Each of the gripper's two jaws carries a finger on a roller guide. Datum: the underside of the jaw's foot, at the middle of its length, with y 0 on the gripper's centre plane between the two jaws, x outward along the stroke, z toward the fingertips. The jaw moves 10 mm between plates 60 mm apart, their tops at z 8.5, on 3 mm crossed rollers in rows at y 3.0 and 9.8, z 6.8. The other jaw runs beside it. Under the foot, at y 6.4, a rack is held by M2.5 screws at x ±19 and 2 mm dowels at x ±14. A cover sheet lies at z 10.5 to 11. Its slot is 7.8 mm wide and ends at x 28.5 with the jaw closed; less than 2.5 mm of it may stay open. The finger seats at x 20 with two M5 screws in 8 mm sleeves, at y ±6.5, z 21.3. It brings 150 N along x at z 50.6, 420 N in a closing blow, or 200 N along z. 2,000 yearly.

Hard raceways and tough threads are both needed, so the jaw is 16MnCr5, milled soft, then cased 0.4 mm deep at the raceways and neck only. The raceways are ground afterwards.

The runner is 50 mm long, which gives 10 mm of travel between the plates. It is 6.2 mm wide, with a 90 degree groove in each flank. A 1.2 mm lip at its outer end reaches x 26.2, so only 2.3 mm of the cover's slot stays open when closed.

The head is 24 mm wide to take both finger screws, but it joins the runner through a neck of 8 x 6.2 mm that fits the slot. Bending there is 150 N x 40 mm / 66 mm³ = 91 MPa before the roots concentrate it. The inner root therefore has a 2 mm radius and the side roots 1 mm. The outer one is drilled 1.6 mm before the undercut is milled. Blackening finishes the jaw.

The model, in build123d:

```python
"""Base jaw. A runner with a raceway in each flank, and a head across both runners for the finger."""

from math import sqrt
from build123d import *

WIDTH = 64
EDGE = 0.3
ELECTRONICS_L, MOTOR_HOUSING_L, GEAR_HOUSING_L, GUIDE_L = 39, 22.7, 24, 29
STROKE = 10
PITCH = {2: 0.4, 2.5: 0.45, 3: 0.5, 5: 0.8, 6: 0.75, 8: 1}  # M6 and M8 are fine threads
SMALL_THREAD = 4.8
DOWEL_D = 2
DOWEL_IN = 4.5
SLEEVE_D = 8
SLEEVE_ROOM = 2.6
REAM_STOCK, REAM_RUN = 0.1, 0.6
CHANNEL_FLOOR = 16.5
TROUGH_FLOOR = 10.7
ROLLER_D = 3
PRELOAD = 0.002
JAW_Y, ROW_SPAN, ROW_H, ROW_GAP, RELIEF_W = 6.4, 6.8, 8.3, 0.6, 1
INNER_ROW = JAW_Y - ROW_SPAN / 2
OUTER_ROW = JAW_Y + ROW_SPAN / 2
RACE = ROLLER_D - PRELOAD  # between the flanks on which a roller runs, once the preload is set
VEE = RACE / sqrt(2)  # from a row's centre to the root of its 90 degree groove
FLARE, FLARE_OUT = 0.5, 0.6  # the lead-in at each end of a groove: a cone so much deeper than the root, so far outside the end
COVER_T = 0.5
STOP_T = 1.5
RAIL_L = WIDTH - 2 * (COVER_T + STOP_T)
RUNNER_L, RUNNER_H, RUNNER_W = RAIL_L - STROKE, 10.1, ROW_SPAN - ROW_GAP
RACK_H = 7
RACK_LIFT = 0.3
RACK_SCREWS = [(x, JAW_Y) for x in (-19, 19)]
RACK_DOWELS = [(x, JAW_Y) for x in (-14, 14)]  # both in holes here; the rack has a hole for one and a slot for the other, as hardening moves their pitch
JAW_FOOT = TROUGH_FLOOR + RACK_LIFT + RACK_H - CHANNEL_FLOOR  # above the channel's floor
JAW_ROW_H = ROW_H - JAW_FOOT
OPENING, HEAD_T, HEAD_OUT, HEAD_GAP = 30, 10, 17, 0.3
HEAD_W, FINGER_SCREW_Y = 24, (-6.5, 6.5)
NECK_L = 8
LIP = 1.2
NECK_R, NECK_SIDE_R, NECK_RELIEF_D = 2, 1, 1.6  # the neck's roots: inner, at its sides, and the drilled outer one
HEAD_X = (OPENING - STROKE) / 2
JAW_H = GUIDE_L - CHANNEL_FLOOR - JAW_FOOT + HEAD_OUT
HEAD_FROM = JAW_H - HEAD_OUT + HEAD_GAP
UNDERCUT = HEAD_FROM - RUNNER_H  # between runner and head, where the cover passes
NECK_RELIEF_X, NECK_RELIEF_H = HEAD_X + NECK_L + NECK_RELIEF_D / 2, HEAD_FROM - NECK_RELIEF_D / 2
FINGER_Z = 116.3
FINGER_SCREW_Z = 8.7
MOTOR_HOUSING_Z = ELECTRONICS_L
GEAR_HOUSING_Z = MOTOR_HOUSING_Z + MOTOR_HOUSING_L
GUIDE_Z = GEAR_HOUSING_Z + GEAR_HOUSING_L
CHANNEL_Z = GUIDE_Z + CHANNEL_FLOOR
JAW_Z = CHANNEL_Z + JAW_FOOT
JAW_SCREW_H = FINGER_Z + FINGER_SCREW_Z - JAW_Z
ON_BASE = (Align.CENTER, Align.CENTER, Align.MIN)
HANGING = (Align.CENTER, Align.CENTER, Align.MAX)


def half_section(*points):
    """A sketch of (radius, z) corners, to revolve about Z."""
    with BuildSketch(Plane.XZ) as sketch:
        Polygon(*points, align=None)
    return sketch.sketch


def facing(normal, points):
    """Places for holes in a face that looks along normal."""
    return Locations(*[Plane(origin=p, z_dir=normal).location for p in points])


def level(points, z):
    return [(x, y, z) for x, y in points]


class Seat(BasePartObject):
    """A reamed or bored seat with a lead-in."""

    def __init__(self, d, depth, lead=EDGE):
        with BuildPart() as cutter:
            revolve(half_section((0, 0), (d / 2 + lead, 0), (d / 2, -lead), (d / 2, -depth), (0, -depth)), Axis.Z)
        super().__init__(cutter.part, mode=Mode.SUBTRACT)


def core_depth(d, thread):
    return thread + 2 * PITCH[d]


class TappedHole(BasePartObject):
    """A blind thread, with its core hole running on below."""

    def __init__(self, d, depth):
        with BuildPart() as cutter:
            Cylinder(d / 2, depth, align=HANGING)
            Cylinder((d - PITCH[d]) / 2, core_depth(d, depth), align=HANGING)
        super().__init__(cutter.part, mode=Mode.SUBTRACT)


class PinHole(BasePartObject):
    """A blind reamed hole with a lead-in, its drilled hole running on below."""

    def __init__(self, d, depth):
        with BuildPart() as cutter:
            Cylinder(d / 2, depth, align=HANGING)
            Cylinder((d - REAM_STOCK) / 2, depth + REAM_RUN, align=HANGING)
            Cone(d / 2, d / 2 + EDGE, EDGE, align=HANGING)
        super().__init__(cutter.part, mode=Mode.SUBTRACT)


class Raceway(BasePartObject):
    """A 90 degree groove along X for the roller row at y, z, with a relief at its root and a lead-in at each end. The steel lies on that side of the row."""

    def __init__(self, length, y, z, side):
        with BuildPart() as cutter:
            with BuildSketch(Plane.YZ):
                with Locations((y, z)):
                    Rectangle(RACE, RACE, rotation=45)
                    Rectangle(2 * VEE, RELIEF_W)
            extrude(amount=length, both=True)
            with facing((0, side, 0), [(end * (length / 2 + FLARE_OUT), y, z) for end in (-1, 1)]):
                Cone(VEE + FLARE, 0, VEE + FLARE, align=ON_BASE)
        super().__init__(cutter.part, mode=Mode.SUBTRACT)


with BuildPart() as jaw:
    Box(RUNNER_L, HEAD_W, RUNNER_H, align=ON_BASE)
    with Locations((HEAD_X + HEAD_T / 2, 0)):
        Box(HEAD_T, HEAD_W, JAW_H, align=ON_BASE)
    chamfer(jaw.edges().group_by(Axis.Z)[-1], EDGE)
    fillet(jaw.edges().sort_by_distance((HEAD_X, 0, RUNNER_H))[0], NECK_R)
    with BuildSketch(Plane.YZ):  # room for the rails on both sides of the runner
        with Locations((JAW_Y, 0)), GridLocations(RUNNER_W + HEAD_W, 0, 2, 1):
            RectangleRounded(HEAD_W, 2 * HEAD_FROM, NECK_SIDE_R)
    extrude(amount=RUNNER_L, both=True, mode=Mode.SUBTRACT)
    with BuildSketch(Plane.XZ):
        with Locations((NECK_RELIEF_X, NECK_RELIEF_H)):
            Circle(NECK_RELIEF_D / 2)
        with Locations((NECK_RELIEF_X, RUNNER_H)):
            Rectangle(HEAD_T, UNDERCUT, align=(Align.MIN, Align.MIN))
    extrude(amount=HEAD_W, both=True, mode=Mode.SUBTRACT)
    with Locations(((RUNNER_L + LIP) / 2, JAW_Y, RUNNER_H)):
        Box(LIP, RUNNER_W, LIP, align=HANGING)
    Raceway(RUNNER_L, INNER_ROW, JAW_ROW_H, 1)
    Raceway(RUNNER_L, OUTER_ROW, JAW_ROW_H, -1)
    with facing((1, 0, 0), [(HEAD_X + HEAD_T, y, JAW_SCREW_H) for y in FINGER_SCREW_Y]):
        Hole(5 / 2, HEAD_T)
        Seat(SLEEVE_D, SLEEVE_ROOM)
    with facing((0, 0, -1), level(RACK_SCREWS, 0)):
        TappedHole(2.5, SMALL_THREAD)
    with facing((0, 0, -1), level(RACK_DOWELS, 0)):
        PinHole(DOWEL_D, DOWEL_IN)

result = jaw.part
```
